The servo motor that turns a welding robot's base drives a large gear wheel, and this is the gear on the motor's shaft.

- Wheel: 106 teeth, module 1.5, 20° pressure angle, 20 mm wide, hardened and ground. The centre distance is 102 mm.
- Shaft: 22 mm diameter and 26 mm long from its shoulder, with a key 6 mm wide that stands 2.5 mm proud. A washer and an M8 end screw hold the gear.
- Measured from the shoulder, the wheel's teeth lie between 3 and 23 mm.
- Motor and gear are put in together through a 54 mm hole.
- Peak torque is 28 N m and top speed 4,760 rpm, reversing constantly.
- The pair may have 0.06 mm of backlash, half of it from this gear.
- It runs in grease. 400 a year.

Centre distance and module fix the tooth count: 2 × 102 / 1.5 − 106 = 30. The tip diameter is then 48 mm, which passes the 54 mm hole.

Peak torque puts 28 / 0.0225 = 1.24 kN on the teeth. They reverse all day at speed, so wear matters more than strength: 16MnCr5 is hobbed, case-hardened and then ground on bore and flanks. Each tooth is 0.03 mm thinner than nominal, this gear's half of the backlash.

The width is 26.5 mm, half a millimetre more than the shaft's length, so the washer clamps the gear against the shoulder and not the shaft's end. It also overlaps the wheel by 3 mm or more at each side, which forgives errors in height.

The broached keyway leaves about 6.5 mm of steel below the tooth roots. On 22 mm of key the side pressure is about 46 MPa.

The part in FreeCAD (millimetres):

```python
"""J1 pinion."""

import math
import FreeCAD as App
import Part
from FreeCAD import Vector

UP = Vector(0, 0, 1)
LEAD_IN = 0.5


def polar(radius, angle):
    return radius * math.cos(math.radians(angle)), radius * math.sin(math.radians(angle))


SERVO_SHAFT, SERVO_KEY = 22, 6  # J1 and J2: 3 kW, 10 N m
KEY_RISE = 2.5
GEAR_MODULE, PINION_TEETH, BACKLASH = 1.5, 30, 0.03  # ground flanks; each gear has half the backlash
PINION_W = 26.5


def revolved(profile):
    """A turned piece about z."""
    points = [Vector(x, 0, z) for x, z in profile]
    section = Part.Face(Part.makePolygon(points + points[:1]))
    return section.revolve(Vector(0, 0, 0), UP, 360)


def involute(teeth):
    """A spur gear's outline, 20 degrees, with a tooth on +x."""
    pitch = GEAR_MODULE * teeth / 2
    base, root, tip = pitch * math.cos(math.radians(20)), pitch - 1.25 * GEAR_MODULE, pitch + GEAR_MODULE

    def unwound(r):
        a = math.acos(min(base / r, 1))
        return math.tan(a) - a

    def half(r):
        return math.degrees((math.pi * GEAR_MODULE - 2 * BACKLASH) / (4 * pitch) + unwound(pitch) - unwound(r))

    edges, step = [], 360 / teeth
    for k in range(teeth):
        rise, fall = [[Vector(*polar(r, k * step + s * half(r)), 0) for r in (root, pitch, tip)] for s in (-1, 1)]
        following = Vector(*polar(root, (k + 1) * step - half(root)), 0)
        edges += [
            Part.Arc(*rise).toShape(),
            Part.LineSegment(rise[2], fall[2]).toShape(),
            Part.Arc(*fall[::-1]).toShape(),
            Part.LineSegment(fall[0], following).toShape(),
        ]
    return Part.Face(Part.Wire(edges))


PINION_D = GEAR_MODULE * (PINION_TEETH + 2)
tip, bore, c = PINION_D / 2, SERVO_SHAFT / 2, LEAD_IN

# The outer chamfers run on past the tooth tips, so the blank's rim stays clear of the teeth
J1_PINION = [
    (tip - c, 0),
    (tip + c, 2 * c),
    (tip + c, PINION_W - 2 * c),
    (tip - c, PINION_W),
    (bore + c, PINION_W),
    (bore, PINION_W - c),
    (bore, c),
    (bore + c, 0),
]

teeth = involute(PINION_TEETH).extrude(UP * (2 * PINION_W))
teeth.translate(Vector(0, 0, -1))

keyway_top = SERVO_SHAFT / 2 + KEY_RISE + 0.3
keyway = Part.makeBox(keyway_top, SERVO_KEY, PINION_W + 2, Vector(0, -SERVO_KEY / 2, -1))

pinion = revolved(J1_PINION).common(teeth).cut(keyway)

result = pinion
Part.show(result)
```
